Every tool of a small robot bolts to this face, which must follow ISO 9409-1-40-4-M6: 50 mm outside, a 25 mm centring recess, four M6 threads on a 40 mm circle and a 6 mm dowel hole on the same circle. Its other side joins the output of the last gear unit, whose face lies 16 mm behind the tool face and is 42 mm across, with eight M3 threads and one 3 mm dowel on a 35 mm circle, the dowel midway between two threads and a quarter turn from the tool's dowel. The payload is 6 kg, the drive gives 23 Nm at its peak, a 4 mm gauge plate on the rim marks the zero position, coolant reaches it, and 200 are needed a year.

Two centring fits on one axis and threads that see many tool changes point to a turned disc of C45, blackened.

The disc is 18 mm thick: 16 mm between the two faces and a 2 mm rim that centres it on the output. The hard part is room, because its own eight M3 screws share the face with the tool's holes. I sink their heads 8 mm deep in 6 mm counterbores. At 14.5 mm from the axis these stay 2 mm outside the 25 mm recess, so the recess keeps an unbroken wall. Set 22.5° from the M6 threads, they leave about 1.7 mm of steel there.

The recess is also 8 mm deep, which leaves 8 mm of solid disc behind it. The M6 threads are 10 mm deep, and the rim has a 3 mm notch for the gauge.

The model, in build123d:

```python
"""Tool flange. ISO 9409-1-40-4-M6; its own screws are sunk outside the centring bore."""

import math
from collections import namedtuple
from build123d import *

STAND_H = 440
SHOULDER_Y, SHOULDER_Z = 150, 450
ARM_L = 590
FOREARM_Z, FOREARM_L = 130, 650
FLANGE_Y = 100
TURN, LEAN, FOLD, TILT = -11, 32, 4, 15
FIT = 0.04  # half of it comes off the 50 mm outside
LEAD = 1
PITCH = {3: 0.5, 4: 0.7, 5: 0.8, 6: 1, 8: 1.25, 10: 1.5, 12: 1.75, 16: 2}
CORE = {3: 2.5, 4: 3.3, 5: 4.2, 6: 5, 8: 6.8, 10: 8.5, 12: 10.2}
CLEAR = {3: 3.4, 4: 4.5, 5: 5.5, 6: 6.6, 8: 9, 10: 11, 16: 18}
SINK = {3: 6, 4: 8, 5: 9.5}
NOTCH_W, NOTCH_DEPTH, NOTCH_L = 4, 3, 8  # zero notches
Rollers = namedtuple("Rollers", "bore d start end")
Reducer = namedtuple("Reducer", "flange_d body_d out_d hollow_d length flange_at flange_t case_n case_pcd case_screw out_n out_pcd out_screw out_depth rollers", defaults=(None,))
REDUCER_6 = Reducer(73, 56, 42, 0, 32, 16, 8, 6, 65, 4, 8, 35, 3, 8, Rollers(40, 50, 9, 14))  # strain wave 14
WAVE_PILOT = 2
OUTPUT_6_Y = 84
TOOL_D, TOOL_PCD, TOOL_RECESS_D, TOOL_RECESS_H = 50, 40, 25, 8  # ISO 9409-1-40-4-M6
BRACKET_T = 22
RIGHT = Vector(1, 0, 0)
LEFT = Vector(-1, 0, 0)
FRONT = Vector(0, 1, 0)
BACK = Vector(0, -1, 0)


def facing(way, x=0, y=0, z=0, across=None):
    """A plane at x, y, z that looks along way."""
    return Plane((x, y, z), across or (FRONT if way.X else RIGHT), way)


def polar(r, degrees):
    return r * math.cos(math.radians(degrees)), r * math.sin(math.radians(degrees))


def on(plane, points, height=0):
    return [plane.from_local_coords((u, v, height)) for u, v in points]


def circle(count, pcd, start=0):
    return [polar(pcd / 2, start + 360 * k / count) for k in range(count)]


BASE = Pos(0, 0, STAND_H)
TURRET = BASE * Rot(0, 0, TURN)
ARM = TURRET * Pos(0, SHOULDER_Y, SHOULDER_Z) * Rot(-LEAN, 0, 0)
ELBOW = ARM * Pos(0, 0, ARM_L) * Rot(-FOLD, 0, 0)
FOREARM = ELBOW * Pos(0, 0, FOREARM_Z)
WRIST = FOREARM * Pos(0, FOREARM_L, 0) * Rot(TILT, 0, 0)
HAND = WRIST * Pos(0, FLANGE_Y, 0)
UNIT_6 = facing(BACK, 0, OUTPUT_6_Y)
AXIS_4 = facing(FRONT)


def out_holes(r):
    return circle(r.out_n, r.out_pcd, 180 + 180 / r.out_n)


def out_dowel(r):
    return [polar(r.out_pcd / 2, 180)]


Notch = namedtuple("Notch", "plane r depth", defaults=(NOTCH_L,))  # cut down from the plane, at r along its x
TOOL_NOTCH = Notch(facing(FRONT, across=LEFT), TOOL_D / 2)


class Screws(namedtuple("Screws", "name frame way spots size grip length through kind", defaults=(0, "ISO4762"))):
    """Spots lie on the tapped face, way points to the heads; through is the thickness that is tapped right through."""

    @property
    def thread(self):
        return self.through or math.ceil(self.length - self.grip + 2 * PITCH[self.size])

    @property
    def deep(self):
        return self.through or math.ceil(self.thread + 2 * PITCH[self.size])


TOOL_SCREWS = Screws("Tool screw", HAND, FRONT, on(facing(FRONT), circle(4, TOOL_PCD, 45)), 6, BRACKET_T, 30)


class Dowels(namedtuple("Dowels", "name frame way spots d length")):
    """Half in each piece, pressed into the one that way points to."""

    @property
    def reamed(self):
        return self.length / 2 + 0.5


DOWEL_6 = Dowels("Output 6 dowel", WRIST, BACK, on(UNIT_6, out_dowel(REDUCER_6)), 3, 10)
TOOL_DOWEL = Dowels("Tool dowel", HAND, FRONT, [Vector(0, 0, TOOL_PCD / 2)], 6, 12)
ADD = Mode.ADD
CUT = Mode.SUBTRACT


def outline(points, inset=0):
    """A sketch from corners (u, v) or (u, v, radius); a sketch stays as it is."""
    with BuildSketch(mode=Mode.PRIVATE) as s:
        if isinstance(points, list):
            turn = sum(a[0] * b[1] - a[1] * b[0] for a, b in zip(points, points[1:] + points[:1]))
            Polygon(*[p[:2] for p in points[:: 1 if turn > 0 else -1]], align=None)
            for p in points:
                if len(p) > 2 and p[2]:
                    fillet(s.vertices().sort_by_distance((*p[:2], 0))[0], p[2])
        else:
            add(points)
        if inset:
            offset(amount=-inset)
    return s.sketch


def stadium(u0, u1, r):
    with BuildSketch(mode=Mode.PRIVATE) as s:
        with Locations(((u0 + u1) / 2, 0)):
            SlotCenterToCenter(u1 - u0, 2 * r) if u1 > u0 else Circle(r)
    return s.sketch


def prism(points, plane, a, b, mode=ADD, draft=0, inset=0):
    """Extrudes an outline from height a to b above the plane; with draft it narrows toward b."""
    extrude(plane.offset(a) * outline(points, inset), abs(b - a), dir=plane.z_dir * math.copysign(1, b - a), taper=draft, mode=mode)


def turned(profile, plane=Plane.XY, mode=ADD):
    """Revolves (radius, height) corners about the plane's normal."""
    revolve(Plane(plane.origin, plane.x_dir, -plane.y_dir) * outline(profile), Axis(plane.origin, plane.z_dir), mode=mode)


def rounds(spots, way, d, a, b, mode=CUT):
    """Round holes, or with ADD bosses, from a to b along way."""
    with Locations(*[Plane(spot + way * min(a, b), z_dir=way) for spot in spots]):
        Cylinder(d / 2, abs(b - a), align=(Align.CENTER, Align.CENTER, Align.MIN), mode=mode)


def seat(plane, d, mouth, floor, lead=LEAD):
    """A bore with a lead-in at its mouth."""
    step = math.copysign(lead, floor - mouth)
    turned([(0, mouth), (d / 2 + lead, mouth), (d / 2, mouth + step), (d / 2, floor), (0, floor)], plane, CUT)


def tapped(s):
    rounds(s.spots, s.way, s.size, -s.thread, 0)
    if not s.through:
        rounds(s.spots, s.way, CORE[s.size], -s.deep, 0)


def reamed(d, way):
    """Blind dowel holes; the drill goes 1 further than the reamer."""
    rounds(d.spots, way, d.d, 0, d.reamed)
    rounds(d.spots, way, d.d - 0.2, 0, d.reamed + 1)


def notch(n):
    prism(stadium(n.r - NOTCH_DEPTH + NOTCH_W / 2, n.r + 6, NOTCH_W / 2), n.plane, -n.depth, 0, CUT)


def tool_flange_outside():
    r, back = (TOOL_D - FIT / 2) / 2, OUTPUT_6_Y - WAVE_PILOT - FLANGE_Y
    return [(r - 0.5, 0), (r, -0.5), (r, back + 0.5), (r - 0.5, back)]


shape, output = tool_flange_outside(), OUTPUT_6_Y - FLANGE_Y
with BuildPart() as p:
    turned([(0, 0), *shape, (0, shape[-1][1])], AXIS_4)
    seat(AXIS_4, TOOL_RECESS_D, 0, -TOOL_RECESS_H, 0.5)
    seat(AXIS_4, REDUCER_6.out_d, shape[-1][1], output, 0.3)
    rounds(on(facing(BACK), out_holes(REDUCER_6)), BACK, CLEAR[REDUCER_6.out_screw], 0, -output)
    rounds(on(facing(BACK), out_holes(REDUCER_6)), BACK, SINK[REDUCER_6.out_screw], 0, TOOL_RECESS_H)
    rounds(on(facing(BACK), out_dowel(REDUCER_6)), BACK, DOWEL_6.d, 0, -output)
    tapped(TOOL_SCREWS)
    reamed(TOOL_DOWEL, BACK)
    notch(TOOL_NOTCH)

result = p.part
```
